- Datum: the centre of a calibration table. "Out" is measured along its middle axis, "up" square to that axis.
- The piece rides on the inner frame and carries an M12 screw that locks it to the gimbal around it.
- Seat: a flat pad 96 up, 80 wide, from 356 to 390 out. Behind it the frame's own arm rises to 152 up. Two M6 threads lie 373 out, 28 each side of the centre line; a 12 mm cable hole lies 366 out.
- Gimbal: its lug's face is 404 out, with a 15 mm hole 195 up. Unlocked, the bracket sweeps past this face.
- A drum on the same frame reaches 222 out.
- Home, the screw stands 7 mm in the lug. An inductive sensor, 12 × 30 mm, must report it.
- The screw must not creep as the frame turns at 300 deg/s.
- Side load at the tip: 0.65 kN, from a 40 kg article set down on the table's rim.
- Yearly need: 20. All sizes in mm.

The screw works 99 mm above the seat, so the bracket is a post on a foot. It turns with the frame, which favours aluminium; 7075-T6 also holds the M12 thread. It is milled from plate.

The post is 30 × 30 mm. Above the foot it bends by 0.65 kN × 89 mm = 58 N m. With the sensor's bore taken out, the section modulus is 4,430 mm³ and the stress 13 MPa, a small part of what 7075-T6 bears. The lock is strong but not free of play: the 12 mm screw can shift 1.5 mm each way in the lug's 15 mm hole, and at 195 mm from the axis that lets the frame rock about 0.4° either way. The foot is 72 × 10 mm, with 7 mm radii into the post that leave room for the screw heads. Tipping pulls one M6 screw with about 64 / 0.064 = 1.0 kN.

A 30 mm square nose reaches out to 400 mm and passes the lug with 4 mm to spare. An M12 × 35 screw stops on the floor of a 20 mm counterbore, 24 mm behind the nose.

The sensor stands in a 12.1 mm bore up the post, straight over the cable hole. An M5 hole in the nose's side takes a nylon-tipped screw that keeps the lock screw in place.

The model, in FreeCAD:

```python
"""Middle lock bracket."""

import FreeCAD as App
import Part
from FreeCAD import Vector

CLEARANCE = {3: 3.4, 4: 4.5, 5: 5.5, 6: 6.6, 8: 9, 10: 11, 12: 13.5, 16: 17.5}
COUNTERBORE = {4: 8, 5: 10, 6: 11, 8: 15, 10: 18, 12: 20, 16: 28}
LOCK_THREAD = 12
LOCK_PARK = 3
SENSOR_D = 12
MIDDLE_LOCK = dict(radius=195, nose=400, screw=35, travel=14, drag=8, width=30, base=72, base_t=10, root=7, seat=96, column=(358, 388), sensor=366, screw_x=28)

PX = Vector(1, 0, 0)
PY = Vector(0, 1, 0)
NY = Vector(0, -1, 0)
NZ = Vector(0, 0, -1)


def drill(size, depth, out, mouth):
    """A hole that enters a piece against one direction; threads are plain."""
    return Part.makeCylinder(size / 2, depth + 1, mouth + out, -out)


lock = MIDDLE_LOCK
back_y, front_y = lock["column"]
BRACKET_Y = sum(lock["column"]) / 2
BRACKET_SCREWS = [(side * lock["screw_x"], BRACKET_Y) for side in (1, -1)]
SENSOR_HOLE = SENSOR_D + 0.1


def tee(foot, foot_t, stem, z0, z1):
    half = [(foot / 2, z0), (foot / 2, z0 + foot_t), (stem / 2, z0 + foot_t), (stem / 2, z1)]
    return [*half, *((-a, b) for a, b in reversed(half))]


def bracket_body():
    """The foot with its column, and the nose that reaches toward the gimbal."""
    width = lock["width"]
    corners = tee(lock["base"], lock["base_t"], width, lock["seat"], lock["radius"] + width / 2)
    points = [Vector(x, back_y, z) for x, z in corners]
    column = Part.Face(Part.makePolygon(points + points[:1])).extrude(PY * (front_y - back_y))

    root_z = lock["seat"] + lock["base_t"]
    roots = [e for e in column.Edges
             if abs(abs(e.CenterOfMass.x) - width / 2) < 1e-4 and abs(e.CenterOfMass.z - root_z) < 1e-4]
    column = column.makeFillet(lock["root"], roots)

    nose = Part.makeBox(width, lock["nose"] - front_y, width,
                        Vector(-width / 2, front_y, lock["radius"] - width / 2))
    return column.fuse(nose).removeSplitter()


# A tapped nose with the drag screw's hole in its side, and a counterbore whose floor stops the head when it is home.
tapped = lock["screw"] + LOCK_PARK - lock["travel"]
length = lock["nose"] - back_y
wall = lock["width"] / 2

BRACKET_HOLES = [
    # drag screw
    drill(5, wall - 3, PX, Vector(wall, lock["nose"] - lock["drag"], lock["radius"])),
    # lock thread
    drill(LOCK_THREAD, tapped + 4, PY, Vector(0, lock["nose"], lock["radius"])),
    # lock head
    drill(COUNTERBORE[LOCK_THREAD], length - tapped, NY, Vector(0, back_y, lock["radius"])),
    # screws
    *[drill(CLEARANCE[6], lock["base_t"] + 1, NZ, Vector(x, y, lock["seat"])) for x, y in BRACKET_SCREWS],
    # sensor
    drill(SENSOR_HOLE, lock["radius"] - lock["seat"] - 6, NZ, Vector(0, lock["sensor"], lock["seat"])),
]

bracket = bracket_body()
for hole in BRACKET_HOLES:
    bracket = bracket.cut(hole)

result = bracket.removeSplitter()
Part.show(result)
```
